- Moving piece of a prosthetic socket's rear wall. It presses on the limb through a silicone liner.
- Datum: centre of the limb-side face of a metal bracket that carries the panel. The bracket is a disc 30 mm across and 2.5 mm thick, with a flat 13.5 mm below centre. Its face leans 12 degrees, top away from the limb, and the panel travels square to it.
- The limb side continues the socket's inner surface, taken from the wearer's scan. At the datum it lies about 5 mm nearer the limb.
- Window in the plane of the datum: 50 mm wide, 44.5 mm up, 49.5 mm down, corners R21.5. Its sides close in by 0.11 mm per mm toward the limb.
- The panel travels 5 mm in and 4.5 mm out, and tilts 4 degrees each way about a horizontal axis 7 mm outside the datum.
- Load: 400 N spread over the limb side. Sweat.
- 20 a year, each to a different scan.

Every panel has its own curved face, so it is printed in PA12 from the scan, without tooling.

The outline is 45 x 89 mm with R19 corners. That leaves 2.5 mm a side in the plane of the bracket, room for the tilt. The panel is 6.5 mm thick. With 400 N spread evenly, the 33.5 mm below the bracket's flat sees about 2,240 N mm on a section of 317 mm3, or 7 MPa, which PA12 can bear repeatedly.

The bracket sits in a pocket with 0.25 mm of play for glue. The pocket's flat clocks it, but it is only 13 mm long, and the play lets the bracket turn some 2 degrees each way when it is centred, and nearly 5 when it sits high in the pocket. Push the bracket down against the pocket's flat while the glue sets, so that the tilt axis comes out level. A conical swelling on the back gives the pocket a rim, since the wall alone is too shallow there to surround the disc; about 5 mm of nylon stays between disc and limb. The limb-side edges are rounded to 2 mm so that they don't cut into the liner as the panel moves in.

CAD program (CadQuery, mm):

```python
"""Rear panel, in the socket's coordinates: z up the leg, y to the rear. The datum on the bracket is at (0, 56.8, 391.4)."""

import math
import cadquery as cq

DISTAL = [(306, -20, 20, -20, 20, 2, 0), (311, -25, 25, -25, 25, 2, 0), (322, -32, 35, -35, 33, 2, 0.04), (338, -38, 45, -45, 43, 2, 0.08)]
SHAFT = [(360, -45, 54, -53, 51, 2, 0.12), (385, -51, 62, -57, 57, 2, 0.15), (410, -56, 67, -61, 62, 2, 0.16),
         (435, -62, 69, -64, 65, 2, 0.16), (448, -64, 70, -65, 66, 2, 0.15), (470, -67, 71, -67, 72, 2, 0.15), (495, -68, 71, -68, 73, 2, 0.15), (532, -68, 71, -68, 73, 2, 0.15)]
WALL = 6.5
PANEL_R = 2
WINDOW_R = 19
STATIONS = {"Outer": (52, 79.5, 391, 12, 40, 2, 33, 41), "Inner": (-65, 71.5, 398, 11, 40, 2, 40, 41),
            "Rear": (180, 77.5, 387, 12, 45, 4, 42, 47)}
LINK = 22
LINK_ANGLE = 40
ROD_Y = LINK * math.sin(math.radians(LINK_ANGLE))
BRACKET_D = 30
BRACKET_T = 2.5
BRACKET_FLAT = 1.5
EAR_H = 4.5
PRINT_PLAY = 0.25  # a side, where a piece lies in a printed seat


def station(name):
    azimuth, radius, height, lean = STATIONS[name][:4]
    return (
        cq.Location(cq.Vector(0, 0, 0), cq.Vector(0, 0, 1), azimuth)
        * cq.Location(cq.Vector(0, -radius, height))
        * cq.Location(cq.Vector(0, 0, 0), cq.Vector(1, 0, 0), lean)
    )


def blend(rows, s):
    """The row at s, on curves through the given rows that never overshoot them."""
    rates = [[(v - u) / (b[0] - a[0]) for u, v in zip(a, b)] for a, b in zip(rows, rows[1:])]
    slopes = [rates[0], *([2 * p * q / (p + q) if p * q > 0 else 0 for p, q in zip(a, b)] for a, b in zip(rates, rates[1:])), rates[-1]]
    k = max(0, min(sum(r[0] <= s for r in rows) - 1, len(rows) - 2))
    h = rows[k + 1][0] - rows[k][0]
    t = (s - rows[k][0]) / h
    return [(1 + 2 * t) * (1 - t) ** 2 * a + t * (1 - t) ** 2 * h * p + t * t * (3 - 2 * t) * b + t * t * (t - 1) * h * q for a, b, p, q in zip(rows[k], rows[k + 1], slopes[k], slopes[k + 1])]


def evened(rows, count):
    """Rows at even steps along the surface."""
    fine = [blend(rows, rows[0][0] + (rows[-1][0] - rows[0][0]) * k / 400) for k in range(401)]
    run = [0]
    for a, b in zip(fine, fine[1:]):
        run.append(run[-1] + math.hypot(b[0] - a[0], 0.6 * max(abs(v - u) for u, v in zip(a[1:5], b[1:5]))))
    return [fine[min(range(401), key=lambda i: abs(run[i] - run[-1] * k / (count - 1)))] for k in range(count)]


def ring(points):
    edge = cq.Edge.makeSpline([cq.Vector(*p) for p in points], periodic=True, parameters=list(range(len(points) + 1)))
    return cq.Wire.assembleEdges([edge])


def lofted(rows, count=28):
    """A smooth solid along z through its rows."""
    wires = [ring([outline_point(row, 2 * math.pi * (k / count + 1 / 8)) for k in range(count)]) for row in rows]
    return cq.Solid.makeLoft(wires)


def outline_point(row, t):
    z, x0, x1, y0, y1, n, egg = row
    reach = (abs(math.cos(t)) ** n + abs(math.sin(t)) ** n) ** (-1 / n)
    u, v = reach * math.cos(t), reach * math.sin(t)
    return (x0 + x1) / 2 + (x1 - x0) / 2 * u * (1 + egg * v), (y0 + y1) / 2 + (y1 - y0) / 2 * v, z


def layer_rows(depth):
    """The socket's rows at a depth under its outside."""
    rows, out = evened(DISTAL + SHAFT, 26), []
    for k, r in enumerate(rows):
        a, b = rows[max(k - 1, 0)], rows[min(k + 1, len(rows) - 1)]
        flare = math.atan2((b[2] - b[1] + b[4] - b[3] - a[2] + a[1] - a[4] + a[3]) / 4, b[0] - a[0])
        inward = depth * math.cos(flare)
        out.append((r[0] + depth * math.sin(flare), r[1] + inward, r[2] - inward, r[3] + inward, r[4] - inward, *r[5:]))
    return out


def layer(depth):
    return lofted(layer_rows(depth))


def window(name):
    """A panel's outline along its travel."""
    wide, _, above, below = STATIONS[name][4:]
    prism = (
        cq.Workplane("XZ", origin=(0, 44, 0))
        .center(0, (above - below) / 2)
        .rect(wide, above + below)
        .extrude(44 - 10)
        .edges("|Y")
        .fillet(WINDOW_R)
    )
    return prism.val().moved(station(name))


def bracket_outline(play=0.0):
    """A disc with a flat that clocks it in the panel."""
    return (
        cq.Sketch()
        .circle(BRACKET_D / 2 + play)
        .push([(0, -BRACKET_D)])
        .rect(BRACKET_D, BRACKET_D + 2 * (BRACKET_FLAT - play), mode="s")
        .reset()
    )


name = "Rear"

place, floor = station(name), ROD_Y + EAR_H + BRACKET_T
boss = cq.Solid.makeCone(
    BRACKET_D / 2 + 1.8, BRACKET_D / 2 + 3.8, 6,
    cq.Vector(0, floor - BRACKET_T + 0.3, 0), cq.Vector(0, 1, 0),
).moved(place)
seat = (
    cq.Workplane("XZ", origin=(0, floor, 0))
    .placeSketch(bracket_outline(PRINT_PLAY))
    .extrude(6)
    .val()
    .moved(place)
)

part = (
    cq.Workplane(obj=window(name))
    .intersect(cq.Workplane(obj=layer(0)))
    .union(cq.Workplane(obj=boss))
    .cut(cq.Workplane(obj=layer(WALL)))
)
# round the rim of the inner face
part = part.faces("%BSPLINE").faces("<Y").edges().fillet(PANEL_R)
part = part.cut(cq.Workplane(obj=seat))

result = part
```
